Docking trials need a contact block that slides along a metal tongue under a robot and is clamped by hand. Measure from the middle of the tongue's underside.

- Tongue: aluminium, 20 mm wide and 4 thick, free at its front end.
- Behind it the sheet widens along an edge at 45 degrees, 27 mm from the clamp's axis, on the side away from the face plate.
- Clamp: an M5 thumb screw from below, with a 22 mm shank, turning in a heat-set insert 6 mm long.
- A face plate, 38 by 15 by 6 mm, goes on one side with two M3 screws 22 mm apart, 5.5 mm below the datum, in 6 mm heat-set inserts.
- A push of 100 N toward the back must not drive the block along the tongue.
- Wet, knocked often, two a year.

A block with a closed slot and three insert holes suits sintered PA12: it is tough, gentle on what it touches and needs no tooling at two a year. The insert holes are drilled out to size afterwards.

The slot is 20.6 by 4.3 mm, an easy slide on the tongue. Above it a keeper, 6 mm thick, takes the clamping force when the thumb screw presses the tongue up.

Friction alone shouldn't have to hold 100 N. The body is 38 mm long, so its rear corner stands about half a millimetre from the sheet's slanted edge and stops there.

The M5 insert is set from above, through an 8 mm hole in the keeper that lets the iron in. Clamping then pushes it deeper, not out. Each insert hole runs 2 mm past its insert, as room for melted plastic.

The model, in FreeCAD:

```python
"""Shoe. The docking shoe slides on the tongue along x. Origin: on the clamp's axis in the block's underside, 11 below the brief's datum; z up, the face plate at +y. The thumb screw's insert is set from above, through the keeper, so that clamping draws it into its seat."""

import FreeCAD as App
import Part
from FreeCAD import Vector

CLEAR = {2: 2.4, 2.5: 2.9, 3: 3.4, 4: 4.5, 5: 5.5, 6: 6.6}
HANGER_T = 4
TONGUE_W = 20
SHOE_W, SHOE_H, SHOE_PLATE_T, KEEPER_L, KEEPER_H, SHOE_SCREW_X, SHOE_PLAY = 38, 15, 6, 24, 6, 11, 0.3
INSERT_HOLE, INSERT_L, MELT_ROOM, IRON_WAY_D = {3: 4, 5: 6}, 6, 2, 8  # installation holes of the heat-set inserts, 0.4 to 0.5 under their knurls


def rod(d, z0, z1, spot=(0, 0), plane=App.Placement()):
    cylinder = Part.makeCylinder(d / 2, z1 - z0)
    cylinder.Placement = plane * App.Placement(Vector(spot[0], spot[1], z0), App.Rotation())
    return cylinder


def slab(w, h, z0, z1, r=0, at=(0, 0)):
    box = Part.makeBox(w, h, z1 - z0, Vector(at[0] - w / 2, at[1] - h / 2, z0))
    if r:
        upright = [e for e in box.Edges if e.BoundBox.ZLength > (z1 - z0) / 2]
        box = box.makeFillet(r, upright)
    return box


SHOE_HOLES = [(-SHOE_SCREW_X, 0), (SHOE_SCREW_X, 0)]
SHOE_SLOT_Z = SHOE_H - HANGER_T
SHOE_FLOOR = App.Placement(Vector(0, 0, SHOE_SLOT_Z - SHOE_PLAY), App.Rotation())
SHOE_FACE = App.Placement(Vector(0, SHOE_W / 2 - SHOE_PLATE_T, SHOE_SLOT_Z / 2), App.Rotation(Vector(1, 0, 0), -90))
INSERT_SEATS = ((5, [(0, 0)], SHOE_FLOOR), (3, SHOE_HOLES, SHOE_FACE))

shoe = slab(SHOE_W, SHOE_W - SHOE_PLATE_T, 0, SHOE_H, 1, (0, -SHOE_PLATE_T / 2))
shoe = shoe.fuse(slab(KEEPER_L, SHOE_W - 2 * SHOE_PLATE_T, SHOE_H, SHOE_H + KEEPER_H, 1)).removeSplitter()
shoe = shoe.cut(slab(SHOE_W, TONGUE_W + 2 * SHOE_PLAY, SHOE_SLOT_Z - SHOE_PLAY, SHOE_H))
shoe = shoe.cut(rod(IRON_WAY_D, SHOE_H, SHOE_H + KEEPER_H))
shoe = shoe.cut(rod(CLEAR[5], 0, SHOE_SLOT_Z))
for size, spots, face in INSERT_SEATS:
    for spot in spots:
        shoe = shoe.cut(rod(INSERT_HOLE[size], -INSERT_L - MELT_ROOM, 0, spot, face))

result = shoe.removeSplitter()
Part.show(result)
```
